A welded stand carries a 210 kg robot arm. Six uprights join its sole plate to its top plate, and this is one of them.

- Datum: upper face of the sole plate. The underside of the top plate is 425.95 mm above it.
- Rails 63.5 mm square butt against the upright's sides, with their tops level with its top. Each needs a full face to weld to.
- The foot is welded to the sole plate. The top plate closes the upper end and is welded to the rails.
- Worst load: 3 kN along the upright, and 1 kN sideways at the top while the arm swings.
- The stand is anchored to the floor only where the arm's shoulder runs at full speed with full payload. Elsewhere it stands free, so weight in it is welcome.
- Room in plan: 80 × 150 mm.
- Indoors, painted, sometimes hosed.
- 3,000 a year.

The upright is a straight strut with square ends, so it is a length of S235 box tube, sawn to 425.95 mm and welded all round its foot.

The section is 63.5 × 127 mm. Its narrow face matches the rail's full width, and the long side brings the weld line around the foot to about 367 mm.

Strength is no issue. The wall of 6.35 mm gives about 2,200 mm² of steel, so 3 kN makes 1.4 MPa. The side load, with both ends held, bends it by 1,000 N × 213 mm, which is under 5 MPa about the weak axis. What the thick wall buys is weight, about 7.4 kg an upright, and an edge that welds without burning through.

A 4 mm hole, 40 mm above the foot, vents the tube, so that air heated by the welding is not shut in between the two plates. Left open, it lets in water from the hose, which then stands up to 40 mm deep on bare steel, with no way out. So once the stand is welded and cool, the hole and the unwelded seam between upright and top plate are closed with a paintable sealant, before painting.

The part in build123d (millimetres):

```python
"""Leg."""

import math
from collections import namedtuple
from build123d import *

TOP_T = 19.05
SOLE_Z = -445
TUBE_W = 63.5
LEG_W = 127
TUBE_WALL = 6.35
TUBE_R = 8
Y = Vector(0, 1, 0)


def place(at, up, x_dir=None):
    return Plane(Vector(at), x_dir=x_dir, z_dir=up).location


def band(circles, inset=0.0):
    """The arcs (start, middle, end, radius) of a taut band that runs anticlockwise round circles; a negative radius is a hollow."""
    circles = [(x, y, r - inset) for x, y, r in circles]
    ways = [math.atan2(b[1] - a[1], b[0] - a[0]) - math.acos((a[2] - b[2]) / math.dist(a[:2], b[:2])) for a, b in zip(circles, circles[1:] + circles[:1])]
    arcs = []
    for (x, y, r), start, end in zip(circles, ways[-1:] + ways, ways):
        turn = (end - start) % math.tau if r > 0 else -((start - end) % math.tau)
        arcs.append((*((x + r * math.cos(start + f * turn), y + r * math.sin(start + f * turn)) for f in (0, 0.5, 1)), r))
    return arcs


def outline(circles, plane=Plane.XY, inset=0.0):
    if len(circles) == 1:
        x, y, r = circles[0]
        return Wire.make_circle(r - inset, Plane(plane.from_local_coords((x, y)), plane.x_dir, plane.z_dir))
    arcs = [[plane.from_local_coords(p) for p in arc[:3]] for arc in band(circles, inset)]
    return Wire([e for a, b in zip(arcs, arcs[1:] + arcs[:1]) for e in (Edge.make_three_point_arc(*a), Edge.make_line(a[2], b[0]))])


Cut = namedtuple("Cut", "kind up at d depth pitch blind sink cored lead rim reach", defaults=(0, False, None, 0, 0, None, 0))


def drilled(up, at, d, depth, sink=None, blind=False):
    return Cut("drill", up, at, d, depth, blind=blind, sink=sink)


def pilot(cut):
    """Diameter and full depth of a hole's drill, which may go before a tap or a reamer."""
    if cut.kind == "drill":
        return cut.d, cut.depth + 0.5
    if cut.kind == "tap":
        return round(cut.d - cut.pitch + 0.01, 1), cut.reach or cut.depth + 2.5 * cut.pitch
    return round(cut.d) - (0.2 if cut.d <= 13 else 0.5), cut.depth + 2


def machine(cuts):
    for cut in cuts.values():
        if cut.rim:
            rim = outline(cut.rim, cut.at)
            area = Face(outline(cut.rim, cut.at, -10), [rim]) if cut.kind == "rebate" else Face(rim)
            extrude(area, cut.depth + 1, dir=cut.up, mode=Mode.SUBTRACT, clean=False)
            continue
        r = cut.d / 2
        profile = [(0, 0), *([(r + cut.lead, 0), (r, -cut.lead)] if cut.lead else [(r, 0)]), (r, -cut.depth), (0, -cut.depth)]
        if cut.sink:
            profile[:1] = [(0, cut.sink[1]), (cut.sink[0] / 2, cut.sink[1]), (cut.sink[0] / 2, 0)]
        if cut.blind:
            d, depth = pilot(cut)
            profile[-1:] = [(d / 2, -cut.depth), (d / 2, -depth), (0, -depth - d / 2 * math.tan(math.radians(31 if cut.reach else 20)))]
        tool = Solid.revolve(Face(Wire.make_polygon([(x, 0, z) for x, z in profile])), 360, Axis.Z)
        add([place(p, cut.up) * tool for p in cut.at], mode=Mode.SUBTRACT, clean=False)


LEG_L = -SOLE_Z - TOP_T
Tube = namedtuple("Tube", "w h wall length")
LEG = Tube(TUBE_W, LEG_W, TUBE_WALL, LEG_L)


def vent(tube):
    """It is closed with sealant once the stand is welded and cool, before painting; the sealant is left out of the solid."""
    return {"vent": drilled(-Y, [Vector(0, -tube.h / 2, 40)], 4, tube.wall)}


tube = LEG

with BuildPart() as piece:
    with BuildSketch():
        RectangleRounded(tube.w, tube.h, TUBE_R)
        RectangleRounded(tube.w - 2 * tube.wall, tube.h - 2 * tube.wall, TUBE_R - tube.wall, mode=Mode.SUBTRACT)
    extrude(amount=tube.length)
    machine(vent(tube))

result = piece.part
```
